On top of a zoom camera's twelve-sided housing, 73.4 mm across flats at its rear edge and narrowing forward by 0.5 degrees a side, this cover protects a satellite antenna, must let 1575 MHz through, and gives the user a sight for aiming by eye. Heights are from the lens axis and lengths forward from the housing's rear edge: the antenna is 10 wide, 8 long and 2 high, centred 18.5 mm forward on the top flat at height 36.5, and its lead drops through a hole 8 mm to one side, 16.2 mm forward. Two 1.5 mm tapping screws come up from inside the housing, 7.7 mm to each side and 21 mm forward, through 3.5 mm counterbores whose floors are at height 36, and reach 3.9 mm past them. It is used outdoors; 10,000 a year.

Radio has to pass, so metal is out; PC-ABS is tough enough for a part that gets knocked. A 1.3 mm wall leaves about 2.5 mm of air above the antenna.

The underside is cut to the housing's own facets. The cover spans the top flat and runs down the facet on each side, about 40 mm wide, so it sits without rocking and its edge closes against the housing.

Two 3.4 mm bosses stand in the counterbores. They locate the cover, and their 1.2 mm pilots take the screws from below, so no screw shows outside.

The sight is three ribs moulded on the roof. Seen from behind, the middle rib stands in the 4 mm gap between two longer ones that reach further back. The ribs lie in the line of draw, so the mould needs no slide. Their tops run parallel to the lens axis, all at height 44.8. With tops that rise toward the rear by only 1.5 mm over 11.5 mm, the eye that lines them up looks 7.4 degrees below the lens axis, and a subject zoomed in on is out of the picture.

The part in FreeCAD (millimetres):

```python
"""Hump. The origin is 60 below the lens axis and 27.5 forward of the housing's rear edge; z points up and y to the rear."""

import math
import FreeCAD as App
import Part
from FreeCAD import Vector

SMALL_PILOT = 1.2
LENS_Z = 60
HOUSING_R = 36.7
HOUSING_Y = (-20.8, 27.5)
HOUSING_DRAFT = 0.5
HUMP_VIEW, HUMP_Y, HUMP_TOP = [(20.8, 88), (17.4, 99.6), (10.6, 102.3)], ((-6, 17.4), (4.8, 15.3)), 102.3
SIGHTS, SIGHT_W, SIGHT_VIEW = [(-2.6, 5.4, 14.2), (2.6, 5.4, 14.2), (0, 4.2, 10)], 1.2, [(3, 96), (3, 104.8), (14.5, 104.8), (14.5, 96)]  # the sights' tops run parallel to the lens axis
HUMP_SCREWS, HUMP_BOSS, HUMP_SEAT = [(-7.7, 6.5), (7.7, 6.5)], 3.4, 96


def across(axis, at, u=0, v=0):
    """A point (u, v) on the plane across an axis: (y, z) for X, (x, z) for Y, (x, y) for Z."""
    return {"X": Vector(at, u, v), "Y": Vector(u, at, v), "Z": Vector(u, v, at)}[axis]


def corner_at(spots, k):
    """The ways into and out of a polygon's corner, the turn between them, and the bisector to the left."""
    come, go = (spots[k] - spots[k - 1]).normalize(), (spots[(k + 1) % len(spots)] - spots[k]).normalize()
    return come, go, math.atan2(come.cross(go).z, come.dot(go)), Vector(-come.y - go.y, come.x + go.x, 0).normalize()


def moved_in(corners, inset):
    """Corners (u, v) or (u, v, radius) with every side moved in by inset."""
    spots = [Vector(c[0], c[1], 0) for c in corners]
    hand = math.copysign(1, sum(a.cross(b).z for a, b in zip(spots, spots[1:] + spots[:1])))
    moved = []
    for k, corner in enumerate(corners):
        _, _, turn, left = corner_at(spots, k)
        tip = spots[k] + left * (hand * inset / math.cos(turn / 2))
        moved.append((tip.x, tip.y, max(corner[2] - inset * hand * math.copysign(1, turn), 0.2) if len(corner) > 2 and corner[2] else 0))
    return moved


def outline(axis, at, corners, inset=0):
    """A wire across an axis from corners, each rounded by its radius."""
    corners, bends = moved_in(corners, inset), []
    spots = [Vector(u, v, 0) for u, v, _ in corners]
    for k, (tip, (_, _, r)) in enumerate(zip(spots, corners)):
        come, go, turn, left = corner_at(spots, k)
        reach = r * math.tan(abs(turn) / 2)
        bend = (tip - come * reach, tip + left * math.copysign(r / math.cos(turn / 2) - r, turn), tip + go * reach)
        bends.append([across(axis, at, p.x, p.y) for p in bend])
    edges = []
    for bend, following in zip(bends, bends[1:] + bends[:1]):
        if (bend[0] - bend[2]).Length > 1e-6:
            edges.append(Part.Arc(*bend).toShape())
        if (bend[2] - following[0]).Length > 1e-6:
            edges.append(Part.LineSegment(bend[2], following[0]).toShape())
    return Part.Wire(edges)


def oblong(u, v, r=0):
    """The corners of a rectangle from u[0] to u[1] and from v[0] to v[1]."""
    return [(u[0], v[0], r), (u[1], v[0], r), (u[1], v[1], r), (u[0], v[1], r)]


def about(middle, width):
    return middle - width / 2, middle + width / 2


def both_sides(half):
    return half + [(-c[0], *c[1:]) for c in half[::-1]]


def polar(r, angle, middle=(0, 0)):
    return middle[0] + r * math.cos(math.radians(angle)), middle[1] + r * math.sin(math.radians(angle))


def rise(run, angle):
    return abs(run) * math.tan(math.radians(angle))


def prism(axis, corners, start, end, draft=0, inset=0):
    """An outline extruded from start to end; draft narrows it toward the end."""
    base = outline(axis, start, corners, inset)
    if draft:
        return Part.makeLoft([base, outline(axis, end, corners, inset + rise(end - start, draft))], True, True)
    return Part.Face(base).extrude(across(axis, end - start))


def rounds(spots, d, start, end, draft):
    """Upright posts, or holes, of diameter d at start; draft narrows them toward the end."""
    tip = d / 2 - rise(end - start, draft)
    return [Part.makeCone(d / 2, tip, end - start, Vector(x, y, start)) for x, y in spots]


def twelve_sides(r, corner):
    return [(*polar(r / math.cos(math.radians(15)), 15 + k * 30, (0, LENS_Z)), corner) for k in range(12)]


def housing_skin():
    front, back = HOUSING_Y
    sections = [outline("Y", y, twelve_sides(HOUSING_R - rise(1, HOUSING_DRAFT) * (back - y), 3)) for y in (back, front)]
    return Part.makeLoft(sections, True, True)


def hump_skin(inset=0):
    (foot_front, foot_back), (top_front, top_back) = HUMP_Y
    low, top = HUMP_VIEW[0][1], HUMP_TOP
    skin = prism("Y", both_sides([(HUMP_VIEW[0][0] + 1.1, low - 3), (*HUMP_VIEW[1], 3), (*HUMP_VIEW[2], 3)]), -10, 20, inset=inset)
    skin = skin.common(prism("X", [(foot_front - 2.3, low - 3), (foot_back, low - 3), (top_back, top + 0.05, 1.6), (top_front, top + 0.05, 2)], -30, 30, inset=inset))
    return skin.common(prism("Z", both_sides([(7.5, -12), (32, 10), (32, 30)]), low - 3, top + 1, 30, inset))  # bevels the front corners


def make_hump():
    view = prism("X", SIGHT_VIEW, -5, 5)
    sights = []
    for x, front, back in SIGHTS:
        sight = prism("Z", oblong(about(x, SIGHT_W + 0.1), (front, back), 0.4), HUMP_TOP - 5, HUMP_TOP + 3, 0.6)
        sights.append(sight.common(view))
    hump = hump_skin().fuse(sights)
    hump = hump.cut(hump_skin(1.3))
    hump = hump.cut(housing_skin())
    hump = hump.fuse(rounds(HUMP_SCREWS, HUMP_BOSS, HUMP_SEAT, HUMP_TOP - 1, -0.6))  # they stand in the housing's counterbores
    hump = hump.cut(rounds(HUMP_SCREWS, SMALL_PILOT, HUMP_SEAT, HUMP_TOP - 1.5, 0.5))
    return hump.removeSplitter()


result = make_hump()
Part.show(result)
```
